- One of four legs under a small-animal platform that stands on an instrument's base plate.
- Datum: the platform's underside, 27 mm above the plate.
- The platform has an M5 thread at each corner, 9.5 mm deep.
- All four must stand without rocking. At one corner the leg is turned to suit, and an M3 set screw from the side, 5 mm above the datum, then fixes it.
- A hand may rest on one corner with 50 N.
- The foot stands on an anodised plate and must not scratch it.
- Black, to match the platform; wiped with alcohol.
- 800 a year.

Height and a square foot are all that counts, so the leg is turned in one piece with its own M5 stud. That saves a loose screw and lets the adjustable corner use the same leg as the rest. On a flat underside, though, that leg would start with its shoulder seated and could only be turned out, so a corner that already stands too long couldn't be set. The platform's designer is therefore asked for a spotface 13 mm across and 0.4 deep round that corner's thread: the leg then starts 0.4 short, and half a turn of the 0.8 pitch brings it level, with room both ways.

The body is 12 mm across and 26.5 long, and a black self-adhesive polyethylene disc under its foot, 10 across and 0.5 thick, makes up the 27. The foot is 10.8 mm across inside a 0.6 chamfer, so the disc lies wholly on it. Under 50 N the disc presses with 50 / 79 = 0.6 MPa, so strength doesn't decide; 12 mm gives fingers a grip and a steady stand. The chamfer keeps a sharp rim off the plate, but the foot's anodising is as hard as the plate's, and a bare foot could still scratch it when the platform is slid or grit lies between them. The disc is far softer than the plate and lets grit sink in, though the plate should still be wiped before the platform is slid. The disc is stuck on after anodising; the model below is the turned leg alone.

The stud is 8 mm long in a 9.5 mm thread, so it can't touch bottom before the shoulder seats. A relief of 1.6 mm under the shoulder lets it seat flat. The set screw at 5 mm meets full thread beyond that relief. 6061 takes the black anodising.

The model, in CadQuery:

```python
"""Platform leg. Origin on its shoulder, the stud toward -Z."""

import cadquery as cq

PITCH = {1.6: 0.35, 2: 0.4, 2.5: 0.45, 3: 0.5, 4: 0.7, 5: 0.8, 6: 1.0}  # ISO 261 coarse
FOOT_H = 10
PLATE_T = 10
PLATE_TOP = FOOT_H + PLATE_T
PLATFORM_T = 21
PLATFORM_TOP = 68
PLATFORM_Z = PLATFORM_TOP - PLATFORM_T
STILT_D = 12
STILT_STUD = 8
STILT_PAD_T = 0.5  # polyethylene disc stuck under the foot, not modelled


def spin(*points):
    """Revolves a half section of (diameter, z) points about Z."""
    half = cq.Workplane("XZ").polyline([(d / 2, z) for d, z in points]).close()
    return half.revolve(360, (0, 0), (0, 1))


def stud(d, length):
    """Half section of a threaded stud that hangs from z = 0, from its tip to its relief."""
    core, relief = d - 1.4 * PITCH[d], 2 * PITCH[d]
    return [(0, -length), (core, -length), (d, -length + (d - core) / 2), (d, -relief), (core, -relief), (core, 0)]


height = PLATFORM_Z - PLATE_TOP - STILT_PAD_T
leg = spin(*stud(5, STILT_STUD), (STILT_D, 0), (STILT_D, height - 0.6), (STILT_D - 1.2, height), (0, height))

result = leg
```
